- Needed: 4,000 a year, two for each plotter, the same for left and right.
- Job: holds one end of the cross beam level above the bed, and stops the carriage.
- Datum: the base rail's axis, directly under the beam's axis, on the face toward the machine. x runs fore and aft, y up.
- Rail: flat side with M5 threads at x = ±25, y = 0.
- Bed: two tabs 10 wide, 2.5 thick and 4 mm long, at x = ±27, with their tops at y = 12.5.
- Beam: 40 wide, 20 high, underside at y = 72. Its end passes 1.5 mm beyond the datum face and has M5 threads at x = ±10, y = 82.
- Carriage stop: a bar meets the datum face 22 to 38 mm behind the beam's axis, at y = 67 to 72.
- Load: 25 N m, tipping the beam forward.
- The pen clamp passes 56 mm ahead of the axis.

The beam must lie parallel to the bed, so screw holes can't set its height. I hang the plate on the bed's tabs by two 2.7 mm slots and rest the beam on a ledge milled 1.5 mm deep. Slots and ledge are cut in one set-up, which fixes the 59.5 mm between them.

The blank is laser cut from 4 mm 6061-T6, then milled, tumbled and anodised. It measures 80 x 102 mm: 40 mm each side of the axis backs the whole carriage stop and stays clear of the pen clamp.

The ledge is 41 mm wide, for easy entry of the beam. Holes of 5.3 mm take the beam's M5 screws. With 4 kN in each and a friction of 0.2, they resist 800 x (0.009 + 0.029) = 30 N m about the ledge's edge, against 25.

The part in CadQuery (millimetres):

```python
"""Upright. Its inner face lies on z = 0."""

import cadquery as cq


def grid(xs, ys):
    return [(x, y) for y in ys for x in xs]


def both(size, middle=0):
    return middle - size, middle + size


CELL = 20
CLEAR = {3: 3.4, 4: 4.5, 5: 5.5}  # ISO 273 clearance holes
BED_T = 2.5
FOOT_H = 18
RAIL_Z = FOOT_H + CELL / 2
BED_Z = FOOT_H + CELL
BED_TOP = BED_Z + BED_T
BEAM_Z = 110
UPRIGHT_W, UPRIGHT_T, UPRIGHT_R = 80, 4, 3
BEAM_SCREWS = grid(both(CELL / 2), [BEAM_Z - RAIL_Z])
RAIL_SCREWS = grid(both(25), [0])
BEAM_HOLE = 5.3
LEDGE, LEDGE_W, LEDGE_R = 1.5, 41, 1.5
LEDGE_AT = BEAM_Z - RAIL_Z - CELL / 2
BED_TABS = both(27)
TAB_SLOT_L = 15
TAB_SLOT_W = BED_T + 0.2
TAB_SLOTS = grid(BED_TABS, [BED_TOP - RAIL_Z - TAB_SLOT_W / 2])


def strip(width, low, high, thickness, radius):
    """A flat piece with rounded corners, standing on z = 0."""
    return (
        cq.Workplane("XY")
        .box(width, high - low, thickness, centered=(True, True, False))
        .edges("|Z")
        .fillet(radius)
        .translate((0, (low + high) / 2, 0))
    )


upright = (
    strip(UPRIGHT_W, -CELL / 2, LEDGE_AT + CELL, UPRIGHT_T, UPRIGHT_R)
    .pushPoints(TAB_SLOTS)
    .slot2D(TAB_SLOT_L, TAB_SLOT_W)
    .cutBlind(UPRIGHT_T)
    .pushPoints(BEAM_SCREWS)
    .circle(BEAM_HOLE / 2)
    .cutBlind(UPRIGHT_T)
    .pushPoints(RAIL_SCREWS)
    .circle(CLEAR[5] / 2)
    .cutBlind(UPRIGHT_T)
    .cut(strip(LEDGE_W, LEDGE_AT, LEDGE_AT + 2 * CELL, LEDGE, LEDGE_R))
)

result = upright
```
